This is the roof of a pocket quadcopter, and it closes the body over the folded rotors. Datum: on the belly, midway between the four hinges, z up, nose at −y, in mm.

It meets the lower shell at z 13.6, on an outline 135.6 × 64.2 whose middle lies at y −1. Four hinge posts, 3.9 across at the foot and 3.7 near the top, rise to z 14.5 at x ±26.4, y ±52. A 1.7 × 16 screw comes up each, its head seated at z 2.6. Around each post lies an O-ring, 4 × 1, on a seat at z 12.9, to be squeezed to 0.8.

A flap closes each side over y ±45.8. It has a 0.4 bead at each end, at z 13.8 to 15.2, that must click shut. A decorative band 26 wide runs along the top on five 2 mm pegs, and its button reaches a switch at y −22. Folded blades reach z 21.8.

A lamp lens, 14.6 × 6.8, sits across the seam at each corner, at x ±22.3, with its flange's back 2.65 behind the wall's outer face. A circuit board, 13.6 wide along its middle, has its top at z 14.7, and a camera at y −61.8 has its top at z 12.8. The roof must keep both from rising.

A pushed arm loads its post sideways with up to 46 N. Yearly need: 100,000.

Moulded ABS gives the show face, the screw bosses and the flap springs in one shot. The walls are 1.1 thick, and 1.0 under the band.

Four round posts hang from the roof to z 13.7, where they press each O-ring to 0.8. A socket in each takes the top of the hinge post, so the sideways load goes into both shells. The screw bites over 18.6 − 14.5 = 4.1 mm in a 1.35 pilot hole.

At each end of a flap hangs a spring tongue. The front ones are 1.3 thick and the rear ones 0.7, because the sloping roof leaves the rear ones shorter. The bead bends a rear tongue by about 0.35 at 8 from its root. The tongue's nose runs up to the root and lies 0.64 from the neutral axis: 3 × 0.64 × 0.35 / 8² = 1.05% strain. ABS takes about 1.8% once, but only some 1.1% in a catch that is worked often. A rear tongue 1.1 thick would be too stiff: its nose would lie 0.83 from the axis, and 3 × 0.83 × 0.35 / 8² = 1.4%. Short ribs stop the flap behind its upper edge.

The band lies in a groove 0.5 deep. Windows under it save mass, and an opening lets the button sink.

CAD program (CadQuery, mm):

```python
"""Top shell."""

import math
import cadquery as cq


def sin(degrees):
    return math.sin(math.radians(degrees))


def cos(degrees):
    return math.cos(math.radians(degrees))


def tan(degrees):
    return math.tan(math.radians(degrees))


WALL = 1.1
DRAFT = 0.6  # ribs, posts and cores
SEAM = 13.6  # where the two shells meet
LEAN = 3  # the walls lean in from the seam
BODY_Y, HALF_LENGTH = -1, 67.8
END_R, CORNER_X, CORNER_R = 85, 26.7, 5.5  # in plan: the arc of nose and tail, and the corners
ROOF, ARCH_Y, ARCH_R, CROWN_R = 26.6, -18, 900, 1100  # the roof's summit, and its curves along and across
NOSE_R, TAIL_R = 7.5, 5
SHOULDER = ((33, 0), (44, 0.2), (55, 0.65), (67, 1.22), (80, 1.9))  # the bevel along each side: angle round the corner, drop
END_ANGLE = math.degrees(math.asin(CORNER_X / (END_R - CORNER_R)))
END_CENTRE = HALF_LENGTH - END_R
CORNER_Y = END_CENTRE + (END_R - CORNER_R) * cos(END_ANGLE)
SIDE = CORNER_X + CORNER_R * sin(SHOULDER[-1][0])
SPINE_X, FLARE_Y, RECESS_Y = 8.7, 41.5, 46.2  # the stowage recess of each side
BAND_HALF = 13
BAND_SUNK = 0.5
BUTTON_Y = -22
BUTTON_D = 12
SLIT = 0.6
RELIEF_END = -6
PEG_D = 2
PEG_YS = (-54, -36, 4, 30, 54)  # heat-staked inside the top shell
ROOF_WINDOW_W, ROOF_WINDOWS = 14, ((-45, 10), (17.5, 17), (43, 14))  # they lighten the top shell under the band: place and length
LAMP_X = 22.3
LENS_W = 14.6
LENS_H = 6.8
LENS_END_H = 4.6
LENS_BACK = -2.65
PANE_PLAY = 0.12  # all round a lens
LENS_RIBS = (-6.5, 3.5)
CAMERA_Y = -61.8
CAMERA_Z = 8.8
CAMERA_W = 8
HINGE_X = 26.4
HINGE_Y = 52
ARM_Z = 8.8
HUB_H = 4.6
POST_D = 3.9
POST_TOP = 14.5
RING_SEAT = 0.5
RING_SQUEEZED = 0.8
FLAP_HALF = 45.8
FLAP_BELOW = 2.35
FLAP_CORNER = 2.5
GAP = 0.25
KEEPER_TIP = 28.6
KEEPER_Y = 45.35
BEAD = 0.4
BEAD_RUN = BEAD / tan(60)  # of its holding ramp
CATCH_T = {-1: 1.3, 1: 0.7}  # the front tongue is the longer; at 1.1 the rear one would strain by 1.4%
CATCH_END, FLAP_STOPS, FLAP_LAP, END_STOP_Y, END_STOP_Z = 13.8, (-30, -11, 11, 21), 0.8, 44.1, 18.5  # stops behind a flap's upper edge and its ends
BOARD_Z = 13.9
BOARD_T = 0.8
BOARD_HALF = 6.8
BOARD_TOP = BOARD_Z + BOARD_T
BOARD_KEEPS = (6, 33)
BODY_PILOT = 1.35
CORNERS = {"front left": (1, -1, 52), "front right": (-1, -1, -45), "rear left": (1, 1, -53), "rear right": (-1, 1, 61)}
QUARTERS = [corner[:2] for corner in CORNERS.values()]


def post(x, y, root, tip, d, draft=DRAFT):
    """A round post or core pin along z, d across at its root."""
    height = abs(tip - root)
    return cq.Solid.makeCone(d / 2, d / 2 - height * tan(draft), height,
                             cq.Vector(x, y, root), cq.Vector(0, 0, math.copysign(1, tip - root)))


def drawn_in(outline, by):
    """The outline moved in by this much on every side, its corners kept sharp."""
    before, after = outline[-1:] + outline[:-1], outline[1:] + outline[:1]
    by = math.copysign(by, sum(x0 * y1 - x1 * y0 for (x0, y0), (x1, y1) in zip(outline, after)))
    corners = []
    for (x0, y0), (x1, y1), (x2, y2) in zip(before, outline, after):
        a, b = math.atan2(y1 - y0, x1 - x0), math.atan2(y2 - y1, x2 - x1)
        reach = by / (1 + math.cos(b - a))
        corners.append((x1 - reach * (math.sin(a) + math.sin(b)), y1 + reach * (math.cos(a) + math.cos(b))))
    return corners


def rib(outline, root, tip, draft=DRAFT):
    """A rib or core blade along z that has this outline at its root."""
    end = drawn_in(outline, abs(tip - root) * tan(draft))
    return cq.Solid.makeLoft([
        cq.Wire.makePolygon([cq.Vector(x, y, z) for x, y in points], close=True)
        for points, z in ((outline, root), (end, tip))
    ])


def box_outline(x0, x1, y0, y1):
    return [(x0, y0), (x1, y0), (x1, y1), (x0, y1)]


def mirrored(outline, side, end=1):
    return [(side * x, end * y) for x, y in outline]


def roof(x, y):
    return ROOF - (y - ARCH_Y) ** 2 / (2 * ARCH_R) - x * x / (2 * CROWN_R)


def hull_section(grow, x, half, drop):
    """The outline from nose to tail at x, above the seam."""
    def high(y):
        return roof(x, y) - SEAM - drop + grow

    ys = (BODY_Y - half + high(-half) * tan(LEAN), BODY_Y, BODY_Y + half - high(half) * tan(LEAN))
    far = [(y, high(y)) for y in ys]
    section = (
        cq.Workplane("XY")
        .moveTo(*far[0])
        .lineTo(BODY_Y - half, 0)
        .lineTo(BODY_Y + half, 0)
        .lineTo(*far[2])
        .threePointArc(far[1], far[0])
        .close()
        .val()
    )
    for top, radius in ((far[0], NOSE_R), (far[2], TAIL_R)):
        corner = min(section.Vertices(), key=lambda v: math.dist((v.X, v.Y), top))
        section = section.fillet2D(radius * (1 - drop / 8) + grow, [corner])
    place = cq.Plane(origin=(x, 0, SEAM), xDir=(0, 1, 0), normal=(1, 0, tan(LEAN) * x / SIDE))
    return section.moved(cq.Location(place))


def hull(grow=0, shoulders=True):
    """The solid body above the seam, grown all round by grow."""
    def corner(side, angle, drop):
        return side * (CORNER_X + (CORNER_R + grow) * sin(angle)), CORNER_Y + (CORNER_R + grow) * cos(angle), drop

    strips = [[((END_R + grow) * sin(END_ANGLE * k / 3), END_CENTRE + (END_R + grow) * cos(END_ANGLE * k / 3), 0) for k in range(-3, 4)]]
    for side in (-1, 1) if shoulders else ():
        strips.append([corner(side, END_ANGLE + (SHOULDER[0][0] - END_ANGLE) * k / 2, 0) for k in range(3)])
        strips.append([corner(side, *row) for row in SHOULDER])
    body = cq.Workplane("XY")
    for strip in strips:
        body = body.union(cq.Solid.makeLoft([hull_section(grow, *row) for row in strip]))
    return body


def recess(side, inset=0):
    """One side's stowage recess in plan, or the face of its wall that lies inset behind it."""
    x, y, slant = SPINE_X - inset, RECESS_Y + inset, inset * tan(22.5)
    half = [(x, FLARE_Y + slant), (SPINE_X + RECESS_Y - FLARE_Y - slant, y), (40, y)]
    return mirrored(half + mirrored(half, 1, -1)[::-1], side)


def flap_outline(half, below, bottom, corner):
    """The flap or its opening from the side; the upper edge follows the roof's arch."""
    top = [(y, roof(SIDE, y) - below) for y in (-half, 0, half)]
    lean = (top[1][1] - SEAM) * tan(DRAFT)
    top = [(y - math.copysign(lean, y) * bool(y), z) for y, z in top]
    outline = (
        cq.Workplane("YZ")
        .moveTo(*top[0])
        .lineTo(-half, SEAM - 0.2)
        .lineTo(-half, bottom)
        .lineTo(half, bottom)
        .lineTo(half, SEAM - 0.2)
        .lineTo(*top[2])
        .threePointArc(top[1], top[0])
        .wire()
        .val()
    )
    return outline.fillet2D(corner, [v for v in outline.Vertices() if v.Z > SEAM])


def lamp_place(side, end):
    """On the hull at the seam: x runs outboard along the wall, z out of it."""
    angle = math.degrees(math.asin(LAMP_X / END_R))
    return cq.Plane(origin=(side * LAMP_X, BODY_Y + end * (END_CENTRE + END_R * cos(angle)), SEAM),
                    xDir=(side * cos(angle), -end * sin(angle), 0), normal=(side * sin(angle), end * cos(angle), 0))


def lens_outline(grow):
    w, h, e = LENS_W / 2 + grow, LENS_H / 2 + grow, LENS_END_H / 2 + grow
    outline = (
        cq.Workplane("XY")
        .moveTo(-w + 0.3, e)
        .threePointArc((0, h), (w - 0.3, e))
        .threePointArc((w, 0), (w - 0.3, -e))
        .threePointArc((0, -h), (-w + 0.3, -e))
        .threePointArc((-w, 0), (-w + 0.3, e))
        .wire()
        .val()
    )
    return outline.fillet2D(1.5 + grow, outline.Vertices())


def lens_ribs(root):
    """Two ribs behind each lens: each stands on the wall, and steps back to take the lens's flange."""
    back = -LENS_BACK
    ribs = []
    for quarter in QUARTERS:
        place = lamp_place(*quarter)
        for u in LENS_RIBS:
            for near, tip in ((0.7, SEAM + LENS_H / 2 + 1), (back - 0.04, SEAM + 0.3)):
                corners = [place.toWorldCoords((a, 0, -b)) for a, b in box_outline(u - 0.62, u + 0.62, near, back + 1.4)]
                ribs.append(rib([(p.x, p.y) for p in corners], root, tip))
    return ribs


def lens_notch(side, end):
    place = lamp_place(side, end)
    face = cq.Face.makeFromWires(lens_outline(PANE_PLAY)).moved(cq.Location(place) * cq.Location((0, 0, 1)))
    return cq.Solid.extrudeLinear(face, place.zDir * -(WALL + 1.75))


SHELL_IN = BAND_SUNK + 1  # depth of the top shell's inside under the band


def band_strip(half):
    return (
        cq.Workplane("XY", origin=(0, 0, SEAM - 1))
        .rect(2 * half + 0.3, 160)
        .extrude(ROOF + 2 - (SEAM - 1), taper=DRAFT)
    )


def catch_outline(side, end):
    """A spring tongue at each end of a flap; its nose stands between the flap and the bead of its keeper."""
    tongue = [(-1.1, BEAD - 0.05), (BEAD, BEAD - 0.05), (BEAD + BEAD_RUN, -0.05), (1.15, -0.05), (1.5, 0.35), (0.8, BEAD + CATCH_T[end]), (-1.1, BEAD + CATCH_T[end])]
    return mirrored([(KEEPER_TIP + x, KEEPER_Y + y) for x, y in tongue], side, end)


def cut_short(outline):
    return [(math.copysign(min(abs(x), 25.6), x), y) for x, y in outline]


def top_shell_inside():
    """What hangs from the roof, but for the rib over the camera."""
    root = ROOF + 0.5
    parts = []
    for side in (1, -1):
        outer, inner = recess(side, -0.2), recess(side, WALL - 0.1)
        parts.append(rib(cut_short(outer[:3][::-1] + outer[3:][::-1]) + cut_short(inner[3:] + inner[:3]), root, SEAM, draft=0.5))
        for y in BOARD_KEEPS:
            parts.append(rib(mirrored(box_outline(BOARD_HALF - 1, SPINE_X - 0.5, y - 0.6, y + 0.6), side), root, BOARD_TOP + 0.1, draft=0.5))
        for y in FLAP_STOPS:
            parts.append(rib(mirrored(box_outline(29.3, 30.55, y - 3, y + 3), side), root, roof(SIDE, y) - FLAP_BELOW - FLAP_LAP))
    for side, end in QUARTERS:
        parts.append(post(side * HINGE_X, end * HINGE_Y, root, ARM_Z + HUB_H - RING_SEAT + RING_SQUEEZED, 6.1))
        parts.append(rib(catch_outline(side, end), root, CATCH_END, draft=0.5))
        parts.append(rib(mirrored(box_outline(26.5, 30.55, END_STOP_Y - 0.55, END_STOP_Y + 0.55), side, end), root, END_STOP_Z, draft=0.5))
    parts += lens_ribs(root)
    inside = cq.Workplane("XY")
    for part in parts:
        inside = inside.union(part)
    return inside.intersect(hull(-0.7))


groove = band_strip(BAND_HALF + 0.1).cut(hull(-BAND_SUNK - 0.02, False))
backing = band_strip(BAND_HALF + WALL).cut(hull(-SHELL_IN, False))
room = hull(-WALL).cut(backing)

shell = hull().cut(room).cut(groove)

opening = cq.Face.makeFromWires(flap_outline(FLAP_HALF + GAP, FLAP_BELOW - GAP, SEAM - 1, FLAP_CORNER + GAP))
for x in (29.9, -39.9):
    shell = shell.cut(cq.Solid.extrudeLinear(opening.moved(cq.Location((x, 0, 0))), cq.Vector(10, 0, 0)))
for side, end in QUARTERS:
    shell = shell.cut(lens_notch(side, end))

shell = shell.union(top_shell_inside())
shell = shell.union(rib(box_outline(-3, 3, CAMERA_Y - 0.6, CAMERA_Y + 0.6), roof(0, CAMERA_Y) - 1.3, CAMERA_Z + CAMERA_W / 2 + 0.2))  # holds the camera down

turned_at = [(0, SEAM), (POST_D / 2 + 0.2, SEAM), (POST_D / 2, SEAM + 0.35), (POST_D / 2, POST_TOP), (0, POST_TOP)]
spigot_seat = cq.Workplane("XZ").polyline(turned_at).close().revolve(360, (0, 0, 0), (0, 1, 0))
for side, end in QUARTERS:
    x, y = side * HINGE_X, end * HINGE_Y
    shell = shell.cut(spigot_seat.translate((x, y, 0)))
    shell = shell.cut(post(x, y, POST_TOP, roof(x, y) - WALL - 0.3, BODY_PILOT, 0.5))

# room for the button to sink
relief_start = BUTTON_Y - BUTTON_D / 2 - SLIT
shell = shell.cut(
    cq.Workplane("XY", origin=(0, (relief_start + RELIEF_END) / 2, ROOF - 3))
    .rect(BUTTON_D + 2 * SLIT, RELIEF_END - relief_start)
    .extrude(4)
    .edges("|Z")
    .fillet(0.8)
)
for y, length in ROOF_WINDOWS:
    shell = shell.cut(
        cq.Workplane("XY", origin=(0, y, ROOF - 5))
        .rect(ROOF_WINDOW_W, length)
        .extrude(6)
        .edges("|Z")
        .fillet(2)
    )
for y in PEG_YS:
    bottom = roof(0, y) - 3
    shell = shell.cut(cq.Workplane("XY", origin=(0, y, bottom)).circle((PEG_D + 0.2) / 2).extrude(ROOF + 1 - bottom))

result = shell
```
